This part closes the bottom of a small optical sample cell, between four upright quartz-glass walls. With the centre of the cell's underside as datum, the walls' inner faces lie 5 mm out on all four sides and their feet are level with the underside; the part must hold the feet at that 10 mm spacing, with an error of its own within 0.01 mm, because it is the measured light path, and the lowest light beam passes horizontally 6 mm up, so none is read through the floor. It carries under 0.1 N of liquid, must not leak or leach in ethanol, organic solvents or dilute acid, and sees -20 to 121 °C; 20,000 are needed a year.

The floor is also the spacer for the walls, so its four sides matter more than its faces. I make it of quartz glass, like the walls: the joints can then be fused without glue, and all the parts shrink alike as they cool.

It is a plain plate, 10 x 10 mm, cut from sheet and ground. The four sides are lapped to ±0.01 mm, and the top is lapped too. The edges stay square, because a chamfer would leave a groove at the seam.

The thickness is 2 mm. That gives each wall's foot a face 2 mm high to stand against, and the top is still 4 mm below the lowest beam. The load is too small to affect it. No light is read through the plate, so it stays matt and takes no polishing time.

CAD program (OpenSCAD, mm):

```openscad
// Base. Ground plate between the four windows. Its sides space their feet for both light paths.

$fn = 96;

PATH = 10.0;            // both light paths of the standard cuvette
BASE_T = 2.0;

module base() {
    linear_extrude(BASE_T)
        square(PATH, center = true);
}

base();
```
